This plate joins a mobile robot's three wheel brackets to the column above; 20 a year. From its centre, with the front at 0°, the wheel lines lie at 60°, 180° and 300°. On each line, a bracket 24 mm thick starts 99 mm out and takes M5 screws 111 mm out, 20 mm clockwise and 50 mm anticlockwise; a wheel cover hangs by M3 screws 134 mm out, 55 mm to each side. The column's foot, 124 mm across, has M6 screws at radius 52, 18° either side of each wheel line, and 5 mm dowels at radius 53, ±120°. M4 screws from below hold the head at radius 192, ±104° and ±144°, and at (-24, ±88), and two units at (154, -44), (96, 4), (162, 14) and (142, 30). Leads rise at (-70, -68) in a 30 mm grommet and at (80, 32) in a 16 mm one. The covers' side walls limit the radius to 205.5. The column brings 410 N, 25 N m of tilt and 37 N m of twist. Indoor air.

Everything meets on one level, so a flat disc is enough: 3 mm S235, laser-cut to 410 mm across. Only 37 mm of plate spans from the column's foot to each bracket, which keeps the bending short.

The column's screws go into six press nuts, since 3 mm is too thin for a loaded M6 thread. At radius 52 they each take about 25 / 0.156 = 160 N from the tilt. The twist is held by friction: 6 × 4 kN × 0.15 × 0.052 m = 187 N m against 37. The M3 threads for the light covers are cut straight into the sheet, six turns deep. Bracket, head and unit screws pass clearance holes.

The two dowel holes are reamed, because the dowels stay pressed in this plate. Mild steel takes press nuts and threads well. It needs powder coating against rust, and at 3.1 kg the disc is heavy, but it sits low in the robot.

The part in build123d (millimetres):

```python
"""Deck."""

import math
from types import SimpleNamespace as Sizes
from build123d import *

METRIC = {2: Sizes(pitch=0.4, clear=2.2, sink=4.2, cap=3.8, key=1.5),
          2.5: Sizes(pitch=0.45, clear=2.7, sink=5, cap=4.5, button=(4.7, 1.4), key=2),
          3: Sizes(pitch=0.5, clear=3.4, sink=6, cap=5.5, button=(5.7, 1.65), key=2.5),
          4: Sizes(pitch=0.7, clear=4.5, sink=8, cap=7, button=(7.6, 2.2), key=3),
          5: Sizes(pitch=0.8, clear=5.5, sink=9, cap=8.5, button=(9.5, 2.75), key=4),
          6: Sizes(pitch=1, clear=6.6, sink=11, cap=10, button=(10.5, 3.3), key=5)}
WHEELS = (60, 180, 300)
DECK_R = 205
DECK_T = 3
COVER_SCREW = (134, 55)
CABLE_HOLE, CABLE_HOLE_D, BAY_HOLE, BAY_HOLE_D = (-70, -68), 30, (80, 32), 16
BAY_TURN = -40
CLINCH = {3: Sizes(hole=4.2, d=6.3, high=1.5), 4: Sizes(hole=5.4, d=7.9, high=2), 6: Sizes(hole=8.7, d=11, high=4)}  # self-clinching nuts
CONVERTER, CONVERTER_AT = (95, 45, 55), (125, -20)
RELAY, RELAY_AT = (45, 35, 70), (152, 22)
BRACKET_FROM = 99
BRACKET_T = 24
BRACKET_MID = BRACKET_FROM + BRACKET_T / 2
DECK_SCREWS = (-20, 50)
PLINTH_MID = 124
PLINTH_SCREW = (192, 20)
HEAD_SPACERS = ((-24, 88), (-24, -88))
COLUMN_SCREW_R = 52
COLUMN_SCREW_SPREAD = 18
TOWER_DOWEL, FOOT_DOWELS, CAP_DOWELS = 5, (53, 120), (40, 85)           # at the column's ends: radius, angle to each side
LOW, HIGH = (Align.CENTER, Align.CENTER, Align.MIN), (Align.CENTER, Align.CENTER, Align.MAX)


def polar(radius, angle):
    return radius * math.cos(math.radians(angle)), radius * math.sin(math.radians(angle))


def swung(points, angle):
    """The points turned about the origin."""
    c, s = polar(1, angle)
    return [(x * c - y * s, x * s + y * c) for x, y in points]


def top(z):
    return Plane.XY.offset(z)


def drill(face, points, d, depth):
    with Locations(face), Locations(*points):
        Cylinder(d / 2, depth, align=HIGH, mode=Mode.SUBTRACT)


def counterbore(face, points, size, depth, sunk=0):
    drill(face, points, METRIC[size].clear, depth)
    if sunk:
        drill(face, points, METRIC[size].sink, sunk)


def on_drives(points):
    """The same places (outward, across) at each of the three wheels."""
    return [p for angle in WHEELS for p in swung(points, angle)]


def unit_screws(at, size):
    return [(at[0] + x, at[1] + y) for x, y in swung([(s * (size[0] / 2 - 10), 0) for s in (-1, 1)], BAY_TURN)]


COLUMN_SCREWS = [polar(COLUMN_SCREW_R, a + s * COLUMN_SCREW_SPREAD) for a in WHEELS for s in (-1, 1)]
COLUMN_PINS, CAP_PINS = ([polar(radius, s * angle) for s in (-1, 1)] for radius, angle in (FOOT_DOWELS, CAP_DOWELS))
HEAD_SCREWS = [polar(PLINTH_SCREW[0], side * PLINTH_MID + s * PLINTH_SCREW[1]) for side in (1, -1) for s in (-1, 1)] + list(HEAD_SPACERS)
COVER_SCREWS = [(COVER_SCREW[0], s * COVER_SCREW[1]) for s in (-1, 1)]

with BuildPart() as part:
    Cylinder(DECK_R, DECK_T, align=LOW)
    face = top(DECK_T)
    counterbore(face, on_drives([(BRACKET_MID, t) for t in DECK_SCREWS]), 5, DECK_T)
    counterbore(face, HEAD_SCREWS + unit_screws(CONVERTER_AT, CONVERTER) + unit_screws(RELAY_AT, RELAY), 4, DECK_T)
    drill(face, COLUMN_SCREWS, CLINCH[6].hole, DECK_T)
    drill(face, COLUMN_PINS, TOWER_DOWEL, DECK_T)
    drill(face, on_drives(COVER_SCREWS), 3, DECK_T)
    drill(face, [CABLE_HOLE], CABLE_HOLE_D, DECK_T)
    drill(face, [BAY_HOLE], BAY_HOLE_D, DECK_T)

result = part.part
```
